A rubber track is tightened by pumping grease into a barrel that slides on a fixed piston, and this is the piston. It stands on a 20 mm thick plate, held by an M12 × 40 screw through a 13.5 mm hole; the barrel has a 40 mm bore, 147 mm deep, and its mouth moves between 0 and 80 mm from the plate. Stones on the track push the barrel back with up to 26 kN, grease must not leak past over months, the exposed length meets mud and water, and 600 are needed a year.

At 26 kN on a 40 mm bore the grease reaches 26,000 / 1,257 = 21 MPa, so the seal and its gap matter more than the piston's strength. Even at the seal groove, 36 mm across, the steel sees only 26 MPa.

I turn it from C45 bar, 39.94 mm in diameter, and zinc plate it. Off-centre, the whole 0.06 mm clearance lies on one side, and at 21 MPa that is too much for an O-ring alone: even a hard one, of 90 Shore, bears only about 0.04 mm with this cord, and would be nibbled away and leak. So the groove is 4.8 mm wide, where the O-ring by itself would need 3.4 mm: on the foot side, away from the grease, it takes a split PTFE back-up ring 1.4 mm thick, which closes the gap behind the O-ring.

The length is 135 mm. With the barrel fully back, 12 mm remain in its bottom for grease; with it 80 mm out, 55 mm still guide it.

The O-ring's centre is 10 mm from the tip, so it stays 45 mm inside the mouth at full reach. A 2.5 mm cord in a 2.0 mm space is squeezed by a fifth.

The foot has an M12 thread 26 mm deep. The screw enters 20 mm and never bottoms. Chamfers at the tip help it into the barrel.

The part in build123d (millimetres):

```python
"""Tension ram."""

import math
from functools import cache
from build123d import *

RAM_D = 40
RAM_L = 135


def outline(corners):
    """A flat face through corners (u, v), or (u, v, radius) where rounded."""
    points, runs = [Vector(*c[:2]) for c in corners], []
    for k, (p, c) in enumerate(zip(points, corners)):
        if len(c) < 3 or not c[2]:
            runs.append([p])
            continue
        a, b = (points[k - 1] - p).normalized(), (points[(k + 1) % len(points)] - p).normalized()
        half = math.acos(a.dot(b)) / 2
        runs.append([p + a * (c[2] / math.tan(half)), p + (a + b).normalized() * (c[2] / math.sin(half) - c[2]), p + b * (c[2] / math.tan(half))])
    edges = []
    for run, following in zip(runs, runs[1:] + runs[:1]):
        edges += [Edge.make_three_point_arc(*run)] if len(run) == 3 else []
        edges += [Edge.make_line(run[-1], following[0])] if (following[0] - run[-1]).length > 1e-6 else []
    return Face(Wire(edges))


def turned(profile, place=Location(), mode=Mode.ADD):
    """Revolves a profile of (radius, z) about the z axis of a place."""
    add(place * Solid.revolve(Plane.XZ * outline(profile), 360, Axis.Z), mode=mode)


RAM_GROOVE = RAM_L - 10  # middle of the O-ring's room
BACKUP_T = 1.4  # split PTFE back-up ring, on the foot side of the O-ring
RAM_ROOT = RAM_D / 2 - 2
RAM_THREAD = 26


@cache
def make_tension_ram():
    """Its foot stands on the plate at z = 0, and its tip points along z."""
    r = RAM_D / 2 - 0.03
    with BuildPart() as p:
        turned([(r - 1, 0), (r, 1), (r, RAM_GROOVE - 1.7 - BACKUP_T), (RAM_ROOT, RAM_GROOVE - 1.7 - BACKUP_T), (RAM_ROOT, RAM_GROOVE + 1.7), (r, RAM_GROOVE + 1.7), (r, RAM_L - 1), (r - 1, RAM_L), (0, RAM_L),
                (0, RAM_THREAD + 6), (5.1, RAM_THREAD + 6), (5.1, RAM_THREAD), (6, RAM_THREAD), (6, 0)])
    return p.part


result = make_tension_ram()
```
